Background: a stepper turns the cross-travel screw of a bench mill. This part holds the motor on the outside of the left post and ends the carriage's travel. Two a year.

Datum: the screw axis, horizontal and square to the post's outer face.

- The post spans 20 to 50 mm behind the axis. An upright slot, 8.2 mm wide, runs 35 mm behind it and takes M6 nuts.
- Motor: 42.3 mm square, pilot 22 x 2 mm, four M3 holes on a 31 mm square, 0.4 kg, warm in use.
- A turning coupling, 19 mm in diameter, ends 38 mm from the motor's face.
- The carriage arrives from the other side. Its flat end reaches 18 mm behind the axis, and screw heads within 11 mm of the axis stand 3.9 mm proud. They must never touch the coupling.
- Stall thrust is 180 N, motor torque 0.32 N m.

Two jobs meet here: carrying a warm motor, and stopping 180 N before the screw heads reach the coupling. I print it in ASA, solid and flat, 60 x 84 x 10 mm, so bending runs along the layers.

The stop is a finger 10 x 7.5 mm, standing 33 mm off the plate. Its end is 43 mm from the motor's face, which leaves 43 - 38 - 3.9 = 1.1 mm at the coupling. It stands 12 to 19.5 mm behind the axis, in the space between the coupling and the post. It is only pressed, so its layers aren't pulled apart.

Two M6 bolts 28 mm apart hold the plate, with a tongue in the slot between them. A hit bends the plate at the bolt line with 180 x 20 = 3,600 N mm, about 5 MPa. The M3 screws have captive washers, 0.5 mm thick, and their heads are sunk 2.9 mm, so a 12 mm screw reaches 12 - 0.5 - 7.1 = 4.4 mm into the motor.

The model, in CadQuery:

```python
"""X motor plate. The screw axis is z, from the motor toward the carriage; x points up, and -y is behind."""

import cadquery as cq

GRID = 30
TONGUE_LENGTH, TONGUE_WIDTH, TONGUE_HEIGHT = 15, 7.8, 1.5  # locates a printed piece in a slot
FRONT_RAIL_LENGTH = 305
REAR_RAIL_LENGTH = 55
HALF_DEPTH = (FRONT_RAIL_LENGTH + GRID + REAR_RAIL_LENGTH) / 2
GANTRY_FRONT = FRONT_RAIL_LENGTH - HALF_DEPTH
GANTRY_Y = GANTRY_FRONT + GRID / 2
CLEAR = {3: 3.4, 4: 4.5, 5: 5.5, 6: 6.6}
LEAD_IN = 0.5
SUPPORT_CENTRE = 20
MOTOR_HOLES = 31
PLATE, PLATE_BORE, PLATE_RADIUS, PLATE_BOLTS, PLATE_SINK, PLATE_SEAT = 10, 22.5, 6, 28, 2.9, 7.5
X_PLATE_FRONT, X_PLATE_LENGTH, X_PLATE_HEIGHT = 27, 84, 60
X_STOP, X_STOP_BEHIND = (10, 7.5, 33), 12  # a finger between coupling and upright
X_SCREW_Y = GANTRY_FRONT - SUPPORT_CENTRE


def tongue():
    """Stands on z = 0 and enters a profile's slot that runs along x."""
    foot, top = TONGUE_WIDTH / 2, TONGUE_WIDTH / 2 - TONGUE_HEIGHT
    return (
        cq.Workplane("YZ")
        .polyline([(-foot, 0), (foot, 0), (top, TONGUE_HEIGHT), (-top, TONGUE_HEIGHT)])
        .close()
        .extrude(TONGUE_LENGTH / 2, both=True)
    )


def finger(size):
    """An end stop that stands on z = 0, on the -y side of the origin."""
    return (
        cq.Workplane("XY")
        .box(*size, centered=(True, True, False))
        .faces(">Z")
        .edges()
        .chamfer(LEAD_IN)
        .translate((0, -size[1] / 2, 0))
    )


def motor_plate(outline, bolts):
    """The motor sits on z = 0; the plate's top lies on a profile whose slot runs along x through the bolts."""
    return (
        cq.Workplane("XY")
        .placeSketch(outline)
        .extrude(PLATE)
        .faces(">Z")
        .workplane(origin=(0, 0, PLATE))
        .hole(PLATE_BORE)
        .faces("<Z")
        .edges(cq.selectors.RadiusNthSelector(-1))
        .chamfer(LEAD_IN)
        .faces(">Z")
        .workplane(origin=(0, 0, PLATE))
        .rarray(MOTOR_HOLES, MOTOR_HOLES, 2, 2)
        .cboreHole(CLEAR[3], PLATE_SEAT, PLATE_SINK)
        .faces(">Z")
        .workplane(origin=(0, bolts, PLATE))
        .pushPoints([(-PLATE_BOLTS / 2, 0), (PLATE_BOLTS / 2, 0)])
        .hole(CLEAR[6])
        .union(tongue().translate((0, bolts, PLATE)))
    )


outline = (
    cq.Sketch()
    .push([(0, X_PLATE_FRONT - X_PLATE_LENGTH / 2)])
    .rect(X_PLATE_HEIGHT, X_PLATE_LENGTH)
    .reset()
    .vertices(">Y")
    .fillet(PLATE_RADIUS)
    .reset()
    .vertices("<Y")
    .fillet(1)
    .reset()
)
plate = motor_plate(outline, X_SCREW_Y - GANTRY_Y).union(
    finger(X_STOP).translate((0, -X_STOP_BEHIND, PLATE))
)

result = plate
```
